- Carries the upright shaft on which a robotic hand's thumb swings through 95°.
- Coordinates from the centre of the arm's face: x to the thumb side, y to the back, z to the fingertips (mm).
- Palm frame: flat seat at y −4, in a recess from z 23.2 to 43.2 that starts at x 18.5 and is open to the thumb side; the frame's face round it is at y −7. Two M3 screws come from behind at x 27.5, z 27.8 and 38.4.
- Shaft: 3 mm, at x 26.5, y −20. It must be held, yet come out upward.
- Thumb bracket with its washers: 13.6 high, centred on z 33.2.
- A 5.5 mm push rod passes at z 33.1 between seat and shaft. It joins the bracket at x 23.9, y −13.9 by a 3 mm pin that goes in from above.
- Load: 80 N at the thumb tip, up to 8.8 N m on the shaft across its axis.
- Dry indoor use; 800 needed yearly.

The shaft needs a support above and below the bracket, so the part is a C: two 3.2 mm lugs joined by a web on the palm frame. It is milled from 303 stainless, which needs only passivating where it shows.

8.8 N m over lugs 16.8 mm apart gives 520 N at each. When the thumb points forward, the same load has 10.2 N m about the seat's lower edge and pulls the farther M3 screw with about 620 N, or 120 MPa. The web is 6.3 mm thick and tapped right through. When the thumb points sideways, the ends of the 20 mm high part bear in the frame's recess.

A groove 6 mm high and 2.6 mm deep in the web clears the push rod. A 3.2 mm hole in the upper lug lets the rod's pin in after the thumb is hung. An M1.6 set screw in the same lug holds the shaft, so the thumb can be taken off again. The screw's outer end lies 0.015 mm inside the lug's round end, and a hole that started there would leave a skin across its mouth; so the hole is cut from 0.5 mm farther out, at y −24.5.

The model, in CadQuery:

```python
"""Thumb base."""

import math
import cadquery as cq

RUN = 0.03  # play of a pin or rod in its bore
FRAME_FRONT = -7
FRAME_LEDGE = -4
SWING_AT = (26.5, -20)
SWING_OUT = 10
BRACKET_Z = 33.1
BRACKET_H = 12.4
SWING_WASHER, WAVE_GAP = (3.2, 7, 0.5), 0.7
SWING_CRANK = (-5.6, -3.6)  # from the swing axis, in the bracket's own x and y, which are turned by -90 - SWING_OUT
SHAFT_D = 3
SET_SCREW_D, SET_SCREW_L = 1.6, 2.5  # it holds the shaft
BASE_LUG_T, BASE_WEB = 3.2, (23, 32, -10.3)  # the thumb base's web: x from, x to, front
ROD_GROOVE, PIN_WAY_D = (2.6, 6), 3.2  # in the web for the swing actuator's rod, in the lug for its pin
THUMB_BASE_SCREWS = [(27.5, 27.8), (27.5, 38.4)]


def turned(point, angle, shift=(0, 0)):
    c, s = math.cos(math.radians(angle)), math.sin(math.radians(angle))
    return (point[0] * c - point[1] * s + shift[0], point[0] * s + point[1] * c + shift[1])


def belt(workplane, wheels):
    """An outline that runs anticlockwise round circles (a, b, radius); a negative radius is hollow, none is a corner. The first is a corner."""
    wheels = [(w[0], w[1], w[2] if len(w) > 2 else 0) for w in wheels]
    outline = workplane.moveTo(*wheels[0][:2])
    for (ax, ay, ra), (bx, by, rb) in zip(wheels, wheels[1:] + wheels[:1]):
        way = math.atan2(by - ay, bx - ax) + math.asin((ra - rb) / math.hypot(bx - ax, by - ay))
        out = (math.sin(way), -math.cos(way))
        if ra:
            outline = outline.tangentArcPoint((ax + out[0] * ra, ay + out[1] * ra), relative=False)
        outline = outline.lineTo(bx + out[0] * rb, by + out[1] * rb)
    return outline.close()


CRANK_AT = turned(SWING_CRANK, -90 - SWING_OUT, SWING_AT)
LUG_LOW, LUG_HIGH = BRACKET_Z - BRACKET_H / 2 - SWING_WASHER[2] - BASE_LUG_T, BRACKET_Z + BRACKET_H / 2 + WAVE_GAP + BASE_LUG_T
SET_SCREW_PLACE = (SWING_AT[0], SWING_AT[1] - (SHAFT_D - RUN) / 2 - SET_SCREW_L, LUG_HIGH - BASE_LUG_T / 2)

(x0, x1, front), (sx, sy), gap = BASE_WEB, SWING_AT, LUG_HIGH - LUG_LOW - 2 * BASE_LUG_T
base = belt(
    cq.Workplane("XY", origin=(0, 0, LUG_LOW)),
    [(x1, FRAME_LEDGE), (x0, FRAME_LEDGE), (x0 - 4.2, FRAME_FRONT + 3.9, -4.2), (17.5, -9.3, 2), (17.5, -16, 2), (sx, sy, 4), (x1, front)],
).extrude(LUG_HIGH - LUG_LOW)

# the bracket and the actuator's rod lie between the lugs
base = base.cut(
    cq.Workplane("XY", origin=(sx, sy, LUG_LOW + BASE_LUG_T)).box(40, 2 * (front - sy), gap, centered=(True, True, False))
)
base = base.cut(
    cq.Workplane("XY", origin=(x0 - 10, sy, LUG_LOW + BASE_LUG_T)).box(20, 40, gap, centered=(True, True, False))
)
base = base.cut(cq.Workplane("XY", origin=(sx, front, BRACKET_Z)).box(40, 2 * ROD_GROOVE[0], ROD_GROOVE[1]))

shaft_bore = cq.Workplane("XY", origin=(sx, sy, LUG_LOW - 1)).circle(SHAFT_D / 2).extrude(LUG_HIGH - LUG_LOW + 2)
base = base.cut(shaft_bore)

# from outside the lug's round end, so that no skin is left
set_screw_bore = (
    cq.Workplane("XZ", origin=SET_SCREW_PLACE)
    .workplane(offset=0.5)
    .circle(SET_SCREW_D / 2)
    .extrude(-(SET_SCREW_L + 1))
)
base = base.cut(set_screw_bore)

# way in for the crank pin
pin_way = cq.Workplane("XY", origin=(*CRANK_AT, LUG_HIGH)).circle(PIN_WAY_D / 2).extrude(-BASE_LUG_T)
base = base.cut(pin_way)

screw_holes = (
    cq.Workplane("XZ", origin=(0, FRAME_LEDGE, 0))
    .pushPoints(THUMB_BASE_SCREWS)
    .circle(1.5)
    .extrude(FRAME_LEDGE - front)
)
base = base.cut(screw_holes)

result = base
```
